Design the seat for the inner race of a seabed excavator's slewing ring.

1. It is welded on top of a round pedestal wall, 1,040 outside and 1,000 inside.
2. The race is held by 36 M16 screws on a 980 circle, the first at 5° from the machine's long axis. They reach 30 mm into the seat.
3. Two 20 mm dowels on the same circle, at 90° and 270°, locate the race.
4. A 5 mm resin bed, 1,058 outside and 930 inside, is poured between seat and race, so the seat's face may stay as welded.
5. Loads: about 290 kN·m of tilting, 35 kN·m of slewing.
6. It works in sea water. Two are needed a year.

Since resin takes up the unevenness, the seat needs no machined face. I flame-cut a ring from 40 mm S355 plate, then drill and tap it for the screws. The two dowel holes are drilled and reamed only once the seat is welded on, through a jig that matches the race: the weld can pull the ring in by some tenths, and the race's dowel holes have only 0.05 of play.

It is 1,080 outside, which leaves a 20 ledge beyond the pedestal for the weld, and 900 inside, so the whole resin bed is supported. The screw holes lie just inside the pedestal's wall: their edges reach a radius of 498 and the wall starts at 500. They can therefore be tapped right through.

The worst screw takes 4 × 290 / (36 × 0.98) = 33 kN from tilting. Its 30 of thread is nearly twice its diameter, and the 40 plate leaves 10 beyond. The dowel holes are 19.98, a light press fit, and sit midway between two screws, 43 from each.

The part in FreeCAD (millimetres):

```python
"""Ring seat."""

import math
import FreeCAD as App
import Part
from FreeCAD import Vector


def sin(angle):
    return math.sin(math.radians(angle))


def cos(angle):
    return math.cos(math.radians(angle))


def polar(radius, angle, centre=(0, 0)):
    return (centre[0] + radius * cos(angle), centre[1] + radius * sin(angle))


def bolt_circle(diameter, count, first=0, centre=(0, 0)):
    return [polar(diameter / 2, first + 360 * k / count, centre) for k in range(count)]


SEAT_T = 40
SEAT_D = 1080
SEAT_BORE = 900
INNER_BOLTS = bolt_circle(980, 36, 5)
DOWEL_D = 20
DOWEL_TIGHT = 0.02
INNER_DOWELS = bolt_circle(980, 2, 90)


def holes(diameter, places):
    """Round holes through the seat."""
    return [Part.makeCylinder(diameter / 2, SEAT_T, Vector(x, y, 0)) for x, y in places]


seat = Part.makeCylinder(SEAT_D / 2, SEAT_T)
seat = seat.cut(
    holes(SEAT_BORE, [(0, 0)])
    + holes(16, INNER_BOLTS)
    + holes(DOWEL_D - DOWEL_TIGHT, INNER_DOWELS)
)

result = seat
Part.show(result)
```
